Inside a robotic forearm, four 0.8 mm braided cords from two rear pulleys must pass over a front row of pulleys, and this piece lifts and steers them. Measure from the arm's axis, with the palm toward -y and z from the elbow. The cords leave the rear pulleys at y = -23.6, z = 31, at x = ±2.5 and ±26.5. They run on to eyes at y = -29, z = 131, at x = ±9 and ±14. The front pulleys reach y = -26.6. The piece stands in a rebate of the servo bed, 6.2 mm wide and centred on z = 72, with its floor at y = -4.6 and a screw pilot at x = 0. The bed's wall there is 64 mm wide, and the cover's inside is near y = -47. A stalled motor pulls a cord with 83 N. Ten are made a year.

The cords should clear the front pulleys and run level over them, so the eyes sit at y = -29. That leaves 2 mm between cord and pulley with the cord in the middle of its eye, and 1.4 mm once the pull has drawn it to the eye's side toward the bed. Placed at x = ±7 and ±21, they bend the cords only about 9 degrees. A stalled cord then pushes its eye toward the bed with 83 x 5.4 / 38 = 12 N. The load seats the bar, and one long screw through its middle only has to keep it there.

A plain bar 64 mm wide and 6 thick is enough. PLA, printed flat, makes the 2 mm eyes round and smooth, and both mouths flare by 0.7 mm to spare the braid. The 6 mm thickness leaves 0.2 mm in the rebate, which keeps the bar upright. The outer corners are cut off toward the rounded cover.

The model, in CadQuery:

```python
"""Rear guide. A bar between the two rows of servos; the origin is on the arm's axis, in its middle plane."""

import cadquery as cq

EAR_Y = -6
REAR_GUIDE_T = 6
GUIDE_SINK, GUIDE_TOP = 1.4, -32.5  # the guides stand in rebates of the bed
HIGH_TENDON_Y = -29  # the rear pulleys' cords run high, over the front pulleys
REAR_EYES = {"Ring": (-21, -7), "Index": (7, 21)}
EYE_D = 2

half = [(32, EAR_Y + GUIDE_SINK), (32, GUIDE_TOP + 5), (27, GUIDE_TOP)]
guide = (
    cq.Workplane("XY")
    .polyline([*half, *[(-x, y) for x, y in reversed(half)]])
    .close()
    .extrude(REAR_GUIDE_T / 2, both=True)
    .faces("|Z")
    .edges()
    .chamfer(0.4)
)

# eyelets, with a lead-in at both mouths
guide = (
    guide.copyWorkplane(cq.Workplane("XY", origin=(0, 0, REAR_GUIDE_T / 2)))
    .pushPoints([(x, HIGH_TENDON_Y) for pair in REAR_EYES.values() for x in pair])
    .hole(EYE_D)
    .faces("|Z")
    .edges("%CIRCLE")
    .chamfer(0.7)
)

guide = guide.copyWorkplane(cq.Workplane("XZ", origin=(0, GUIDE_TOP, 0))).hole(3.2)

result = guide
```
